The rear of our gearmotor needs a cover over brake and fan. It guards fingers, so no opening may be wider than 8 mm. It also guides the air: the fan draws from behind, and the air must leave forwards along the motor frame, which is 114 mm across.

Zero is the rear end of that frame. The fan is 100 mm across and its blades end at 50 mm. Three lugs carry the cover. They are 12 mm wide, reach out to 125.3 mm diameter and run from 0 to 14 mm. Each has an M5 thread at 8 mm for a screw with an 11.8 mm flange. Counted from the terminal-box side, they sit at 60, -30 and 195° round the axis.

The customer's machine leaves 83 mm behind zero. On the terminal-box side a bracket lies 64.5 mm from the axis. The fitter takes the cover off to adjust the brake and should only have to loosen the screws. Coolant splashes it. We make 12,000 units a year.

A cup drawn from 0.8 mm DC01 sheet does both jobs. A laser cuts it in two, cowl and apron, before painting. The blank is about 210 mm across before trimming, 1.7 times the cup's 127 mm, so a single draw can form it. The wall tapers towards the closed end, and the edge there has a 5 mm radius.

The bore of 125.4 mm sits closely on the lugs. Round the 114 mm frame it leaves a ring 5.7 mm wide, where the air leaves. The end has 72 square holes of 6.3 mm, about 2,800 mm² in all. The ring has less than 2,140 mm², so the grille is not the tightest point. Both openings stay under 8 mm.

The end panel stands about 4 mm behind the blades.

The three screw slots are 6 mm wide and open at the rim, so the screws need only be loosened. In one piece, the cowl would have to slide back 51 mm to clear the fan. It ends at 56 mm, so the machine leaves it only 27 mm.

That is why the first 28 mm of the wall, from the lug at 195° round to the one at -30°, is a separate apron. The screws at these two lugs clamp both pieces, each by half a slot, so no screw is added. The seam is about 0.5 mm wide.

The apron is a part of its own, with its own model. Its designer is asked for a piece 27.5 mm long that fills the gap up to the seam, with half a screw slot at each end. The model below holds only the cowl. It must never be fitted without the apron, as the gap is far wider than 8 mm.

With the screws loose, the cowl slides back 25 mm. Its end then lies at 81 mm, 2 mm short of the machine, and its edge above the apron at 52 mm, 2 mm behind the blades. Now it comes off sideways, towards 90°, and the fan passes through the gap over the apron. The gap's edges are at least 54 mm to either side of the axis, and the fan needs 50 mm. The apron then slides back 15 mm, out from under the screw flanges, and comes off too.

Cut from a drawn cup, the apron may spring open a little. The screws pull its ends onto the lugs, but the first cups must show whether its rear edge stays flush with the cowl.

The part in CadQuery (millimetres):

```python
"""Cowl, without its apron. z = 0 is its open rim, 1 mm in front of the frame's rear end; z points to the rear, x to the terminal box.

COWL_AT and COWL_SCREW_AT count from the gearmotor's flange face, 167 mm in front of the frame's rear end.
"""

from math import cos, radians, sin
import cadquery as cq

SHEET = 0.8
COWL_AT, COWL_D, COWL_L, COWL_STEP, COWL_END_D, COWL_FLATS, COWL_R = 166, 127, 54.5, 33.5, 119, 112, 5
PANEL_D, PANEL_H, BUTTON_D, BUTTON_H, BUTTON_HOLE = 101, 1.5, 12, 1, 6
GRILLE, GRILLE_PITCH, GRILLE_HOLE, GRILLE_R = 10, 8.5, 6.3, 0.8
COWL_SCREW_AT = 175
COWL_SLOT = 6
APRON_L = 28  # with its seam


def on_circle(d, angle):
    return d / 2 * cos(radians(angle)), d / 2 * sin(radians(angle))


LUG_ANGLES = (60, -30, 195)  # two cowl screws a quarter turn apart


def rounded(outline, grow=0):
    wire = cq.Wire.makePolygon([cq.Vector(p[0], p[1], 0) for p in outline], close=True)
    for x, y, radius in (p for p in outline if len(p) == 3):
        corner = min(wire.Vertices(), key=lambda v: (v.Center() - cq.Vector(x, y, 0)).Length)
        wire = wire.fillet2D(radius, [corner])
    if grow:
        wire = wire.offset2D(grow)[0]
    return cq.Sketch().face(wire)


def radial(d, angle, z):
    """A place on a cylinder, with its z pointing outward."""
    return cq.Plane(origin=(*on_circle(d, angle), z), xDir=(0, 0, 1), normal=(*on_circle(2, angle), 0))


def cowl_section(inset, *side):
    """Half a section through the cowl's outside, or through a face that lies further in."""
    top = COWL_L + PANEL_H
    # the inset brings the left edge onto the axis and leaves the inner form open below z = 0
    return rounded([(-inset, -2 * inset), (side[0][0], -2 * inset), *side,
                    (PANEL_D / 2 + PANEL_H, COWL_L, 1), (PANEL_D / 2, top, 2),
                    (BUTTON_D / 2 + 2, top, 2), (BUTTON_D / 2, top + BUTTON_H, 3), (-inset, top + BUTTON_H)], -inset)


def cowl_form(inset):
    r, flat = COWL_D / 2, COWL_FLATS / 2
    section = cowl_section(inset, (r, COWL_STEP - 1, 3), (r - 0.8, COWL_STEP + 1, 3), (COWL_END_D / 2, COWL_L, COWL_R))
    form = cq.Workplane("XZ").placeSketch(section).revolve(360, (0, 0, 0), (0, 1, 0))
    side = rounded([(r + 3, COWL_STEP - 3), (r + 3, COWL_L + 2), (flat - 3.5, COWL_L + 2),
                    (flat, COWL_L - 1.5, COWL_R), (flat + 2, COWL_STEP + 5, 4)], inset)
    cutter = cq.Workplane("XZ").placeSketch(side).extrude(r, both=True)
    for i in range(4):
        form = form.cut(cutter.rotate((0, 0, 0), (0, 0, 1), 90 * i))
    return form


GRILLE_HOLES = [(GRILLE_PITCH * u, GRILLE_PITCH * v) for u in (i - (GRILLE - 1) / 2 for i in range(GRILLE))
                for v in (i - (GRILLE - 1) / 2 for i in range(GRILLE)) if 1 < abs(u) + abs(v) <= 6]

cowl = cowl_form(0).cut(cowl_form(SHEET))

panel = cq.Workplane("XY", origin=(0, 0, COWL_L))
grille_hole = cq.Sketch().rect(GRILLE_HOLE, GRILLE_HOLE).vertices().fillet(GRILLE_R)
cowl = cowl.cut(panel.circle(BUTTON_HOLE / 2).extrude(5))
cowl = cowl.cut(panel.pushPoints(GRILLE_HOLES).placeSketch(grille_hole).extrude(5))

for a in LUG_ANGLES:
    slot = (
        cq.Workplane(radial(COWL_D, a, 0))
        .slot2D(2 * (COWL_SCREW_AT - COWL_AT) + COWL_SLOT, COWL_SLOT)
        .extrude(2, both=True)
    )
    cowl = cowl.cut(slot)

# the gap between the screws at 195 and -30 degrees lets the cowl pass the fan sideways; the apron, a part of its own, fills it
start, end = LUG_ANGLES[2], LUG_ANGLES[1] + 360
middle = (start + end) / 2
gap = (
    cq.Workplane("XY")
    .polyline([(0, 0)] + [on_circle(4 * COWL_D, a) for a in (start, middle, end)])
    .close()
    .extrude(APRON_L, both=True)
)
cowl = cowl.cut(gap)

result = cowl
```
